Design the shaft that carries an overhung wheel at the front of a bag sealing machine and a gear at the rear. The wheels must come off from the front while the shaft stays in its bearings.

All lengths run rearward from the back of the wheel's hub. The hub itself is 14.5 mm long and has a 10 mm D bore with its flat 4 mm from the axis. Two 6201 bearings, 12 mm bore, with a 24 mm spacer between them, fill 26.5 to 70.5 mm. Their inner rings turn with the shaft. The gear's hub, 15.5 mm long with the same D bore, follows directly. An M4 x 10 screw with 2.5 mm of washers holds each hub on.

The shaft turns at 77 rpm and must bear 3 N m, the drive's full rated torque. The wheel is pressed with up to 60 N, 9 mm ahead of its hub's back. The room is damp. Each machine takes three, so 2400 a year.

The shaft is turned from C45 and blackened, with a flat milled at each end.

A 16 mm collar, 26.5 mm long, sets the wheel's distance from the front bearing and gives both a shoulder. Behind it the journal is 12.01 mm for 44 mm, a light press fit for the turning inner rings. Both ends are 9.97 mm, so the bearings pass over the rear one on their way to the journal.

The ends are 14 and 15 mm long, 0.5 mm shorter than their hubs. The washers therefore clamp the hubs and not the shaft. The threads are in 12 mm deep holes, and the M4 screws find 7 mm of thread.

Strength is no problem. The wheel's 60 N acts 40.5 mm ahead of the front bearing's middle: 60 x 40.5 / 170 mm³ = 14 MPa in the journal. At a flatted end, taken as 9 mm round with a 4 mm hole, 3 N m gives about 22 MPa of shear.

CAD program (build123d, mm):

```python
"""Wheel shaft."""

from build123d import *

SHEET = 1.5
TIGHT = 0.01
PLATE_T = 6
PLATE_REAR = SHEET + PLATE_T
BAND_Y = -32
WHEEL_W = 18
WHEEL_Y = BAND_Y + WHEEL_W / 2
GEAR_W = 12
GEAR_HUB = 3.5
COLLAR_D = 16
SEAT_L = 40
SEAT_SPIGOT = 4
END_D = 10
END_FLAT = 4
WHEEL_HUB_L = 14.5


def level(z):
    return Plane.XY.offset(z)


def outline(plane, points):
    """A closed outline through (u, v), or (u, v, corner radius)."""
    with BuildSketch(plane) as sketch:
        Polygon(*[p[:2] for p in points], align=None)
        for p in points:
            if len(p) > 2:
                fillet(sketch.vertices().sort_by_distance((*p[:2], 0))[0], p[2])
    return sketch.sketch


def window(plane, u0, u1, v0, v1, r=0):
    return outline(plane, [(u, v, r) if r else (u, v) for u, v in ((u0, v0), (u1, v0), (u1, v1), (u0, v1))])


def cut(sketch, depth):
    """Cuts into the face that the sketch lies on."""
    extrude(sketch, amount=-depth, mode=Mode.SUBTRACT)


def turn(z, *steps, lead=0, mode=Mode.ADD):
    """Revolves (diameter, length) steps upward from z, with a lead-in chamfer at both ends."""
    points = [(0, z)]
    for d, length in steps:
        points += [(d / 2, z), (d / 2, z + length)][points[-1] == (d / 2, z):]
        z += length
    if lead:
        (r0, z0), (r1, z1) = points[1], points[-1]
        points = [points[0], (r0 - lead, z0), (r0, z0 + lead), *points[2:-1], (r1, z1 - lead), (r1 - lead, z1)]
    revolve(outline(Plane.XZ, [*points, (0, z)]), Axis.Z, mode=mode)


def bore(z, *steps):
    turn(z, *steps, mode=Mode.SUBTRACT)


def flat(z0, z1, x=END_FLAT):
    cut(window(level(z1), x, x + 5, -8, 8), z1 - z0)


tail = GEAR_HUB + GEAR_W

collar, journal, nose = PLATE_REAR - SEAT_SPIGOT - WHEEL_Y, SEAT_L + SEAT_SPIGOT, WHEEL_HUB_L - 0.5
end = collar + journal + tail - 0.5
with BuildPart() as part:
    turn(-nose, (END_D - 0.03, nose), (COLLAR_D, collar), (12 + TIGHT, journal), (END_D - 0.03, tail - 0.5), lead=0.5)
    flat(-nose, 0)
    flat(collar + journal, end)
    bore(-nose, (4, 12))
    bore(end - 12, (4, 12))

result = part.part
```
